Each of the two spring clips on a microscope's stage needs a post to stand on. The post plugs into the painted aluminium deck, lets the clip swing over the sample, and lifts out with it for washing.

Take the deck's surface and the hole's axis as datum. The hole is 7.5 mm across and goes through 9 mm of metal. The clip is a strip 0.5 mm thick and 9 mm wide with a 5.2 mm hole. Its underside lies 2.5 mm above the deck, and an M5 x 6 cap screw squeezes it down on the post.

The clip's tip presses on the sample 69 mm from the axis, with an estimated 2 N at most. This must not lift the post out. Water and 70% ethanol get on it daily. Make 6,000 a year.

The post must turn and lift out freely, yet stay down while its clip presses. Its plug is 7.46 mm across, which leaves 0.04 mm of play in the hole.

Friction does the holding. With 2 N at the tip the plug is tilted by 2 x 69 = 138 N·mm. Over its 8.5 mm of full diameter that gives two side forces of 138 / 8.5 = 16 N. At a friction of 0.15 they resist with 2 x 0.15 x 16 = 4.8 N, against the 2 N that lifts. A finger that lifts the tip tilts the plug the same way and jams it too, so the post is pulled out by the screw's head, on its axis. There 4.8 - 2 = 2.8 N frees it, and the grip is gone once the tip leaves the sample.

An 8.5 mm head rests on the deck and holds the clip 2.5 mm up. The M5 thread is 7 mm deep; the screw uses 5.5 mm of it, so it clamps the strip before it bottoms.

All of it is round about one axis, so I turn it from brass C360, which cuts and threads easily. Nickel plating protects it from the wet.

CAD program (build123d, mm):

```python
"""Clip post."""

from build123d import *

CUT = Mode.SUBTRACT
DOWN = (0, 0, -1)
COARSE = {2: 0.4, 2.5: 0.45, 3: 0.5, 4: 0.7, 5: 0.8, 6: 1, 8: 1.25, 12: 1.75}
PLAY = 0.04


def facing(at, direction):
    return Plane(at, z_dir=direction).location


POST_D = 8.5
POST_H = 2.5
PLUG_D = 7.5
PLUG_L = 9


def spin(*points, mode=Mode.ADD):
    """Revolves a half section of (diameter, z) points about z."""
    with BuildSketch(Plane.XZ) as section:
        Polygon(*[(d / 2, z) for d, z in points], align=None)
    revolve(section.sketch, Axis.Z, mode=mode)


def drilled(at, along, d, depth, **more):
    return dict(at=tuple(at), along=tuple(along), d=d, depth=depth, **more)


def tapped(at, along, size, length, pitch=None):
    pitch = pitch or COARSE[size]
    return drilled(at, along, round(size - pitch, 2), length + 2 * pitch, tap=size, tap_depth=length, pitch=pitch)


def drill(holes):
    """Holes end in the drill's point; threads are plain at their major diameter."""
    for hole in holes:
        d, depth = hole.get("ream", hole["d"]), hole["depth"]
        with Locations(facing(hole["at"], hole["along"])):
            Cylinder(d / 2, depth, align=(Align.CENTER, Align.CENTER, Align.MIN), mode=CUT)
            if "tap" in hole:
                Cylinder(hole["tap"] / 2, hole["tap_depth"], align=(Align.CENTER, Align.CENTER, Align.MIN), mode=CUT)
            if "countersink" in hole:
                Cone(hole["countersink"] / 2, 0, hole["countersink"] / 2, align=(Align.CENTER, Align.CENTER, Align.MIN), mode=CUT)
            with Locations((0, 0, depth)):
                Cone(hole["d"] / 2, 0, 0.3 * hole["d"], align=(Align.CENTER, Align.CENTER, Align.MIN), mode=CUT)


POST_HOLES = [tapped((0, 0, POST_H), DOWN, 5, 7)]

with BuildPart() as post:
    plug = PLUG_D - PLAY
    spin((0, POST_H), (POST_D, POST_H), (POST_D, 0), (plug, 0), (plug, 0.5 - PLUG_L), (plug - 1, -PLUG_L), (0, -PLUG_L))
    drill(POST_HOLES)

result = post.part
```
